Design the rocker that turns the travel of a hand plane's depth wheel into movement of its irons. Datum is the centre of its 4 mm pivot pin.

The irons lie on a bed rising backwards at 45°. Square to the bed, 10.45 mm from the pin, is the middle of a 1.9 mm plate with a window 4 mm long and 11 mm wide. The rocker moves that plate 2 mm down the bed and 2.3 mm up. It passes through a slot in the bed casting 6.35 mm wide.

The wheel's axis is horizontal, 22 mm below the pin. Its groove is 7.2 mm wide, 10 mm across at the floor and 17 mm at the walls, centred 9.2 mm behind the pin; it moves 5.5 mm forwards and 4.5 mm back. The wheel's 31.5 mm rim starts 6.4 mm behind the groove's centre.

The irons resist with up to 400 N. Yearly need: 4,000.

The arms are 10.45 and 22 mm, so 400 N at the irons is 190 N at the wheel, and the irons move about half as far as the wheel does.

The shape bends in one plane and forks in another, which suits investment casting with one parting. I use 42CrMo4, ream the pivot hole to 4.1 mm afterwards, and harden the piece for its rubbing ends.

The body is 6 mm wide for the 6.35 mm slot. Below it the arm opens into a fork 18 mm wide with a 10.8 mm gap, which straddles the 10 mm groove floor and pushes on both sides of the wheel's axis. Both ends are rounds, 3.6 mm in the window and 7 mm in the groove, so that they roll as the yoke swings.

The arm is cranked backwards, then drops at 3.4 mm thick, to clear the groove's walls at both ends of the swing. At the crank, 14 mm above the load, the section is about 6 × 4.2 mm and sees some 150 MPa.

CAD program (FreeCAD, mm):

```python
"""Yoke."""

import math

import FreeCAD as App
import Part
from FreeCAD import Vector

BED_ANGLE = 45
BED_COS, BED_SIN = math.cos(math.radians(BED_ANGLE)), math.sin(math.radians(BED_ANGLE))
BED_X, BED_Z = Vector(BED_COS, 0, BED_SIN), Vector(-BED_SIN, 0, BED_COS)
WIDTH = 62
CAP_IRON_T = 1.9
YOKE_S = 95
STUD_Z = 38.5
PIN_BORE = 4.1
PIVOT_Z = -9.5
PIVOT = BED_X * YOKE_S + BED_Z * PIVOT_Z
WHEEL_X = 77.5
GROOVE_AT = 2
GROOVE_W = 7.2
YOKE_W, YOKE_HUB, YOKE_TIP, YOKE_ARM, YOKE_BALL, FORK_W, FORK_GAP = 6, 3.8, 3.6, 3.4, 7, 18, 10.8
TIP_AT = BED_Z * (CAP_IRON_T / 2 - PIVOT_Z)
BALL_AT = Vector(WHEEL_X + GROOVE_AT + GROOVE_W / 2, 0, STUD_Z) - PIVOT
CROOK_X, CROOK_Z, FORK_Z = 8, -9, -16.5  # the fork leans, to clear the groove's walls at both ends of its swing


def cross_rod(at, radius, length):
    return Part.makeCylinder(radius, length, at - Vector(0, length / 2, 0), Vector(0, 1, 0))


def fork_arch(width):
    top = Part.makeCylinder(width / 2, 40, Vector(-20, 0, FORK_Z), Vector(1, 0, 0))
    legs = Part.makeBox(40, width, FORK_W, Vector(-20, -width / 2, FORK_Z - FORK_W))
    return top.fuse(legs)


def yoke_casting():
    across, ball, arm = BED_X, BALL_AT, YOKE_ARM / 2
    inner = Vector(CROOK_X - arm, 0, CROOK_Z - 1)
    outer = Vector(CROOK_X + arm, 0, CROOK_Z + 2)
    corners = [across * 3.5, TIP_AT + across * 1.3, TIP_AT - across * 1.3, across * -3.5]
    corners += [inner, ball - Vector(arm, 0, 0), ball + Vector(arm, 0, 0), outer]
    outline = Part.makePolygon(corners + corners[:1])
    outline.translate(Vector(0, -FORK_W, 0))
    arms = Part.Face(outline).extrude(Vector(0, 2 * FORK_W, 0))
    for corner, radius in ((inner, 4), (outer, 7)):
        edge = min(arms.Edges, key=lambda e: e.CenterOfMass.distanceToPoint(corner))
        arms = arms.makeFillet(radius, [edge])

    side = arms.multiFuse([
        cross_rod(Vector(0, 0, 0), YOKE_HUB, 2 * FORK_W),
        cross_rod(TIP_AT, YOKE_TIP / 2, 2 * FORK_W),
        cross_rod(ball, YOKE_BALL / 2, 2 * FORK_W),
    ]).removeSplitter()

    front = (
        Part.makeBox(40, YOKE_W, 30, Vector(-20, -YOKE_W / 2, -15))
        .fuse(fork_arch(FORK_W))
        .cut(fork_arch(FORK_GAP))
        .removeSplitter()
    )
    return side.common(front)


pin = cross_rod(Vector(0, 0, 0), PIN_BORE / 2, WIDTH)
yoke = yoke_casting().cut(pin).removeSplitter()

result = yoke
Part.show(result)
```
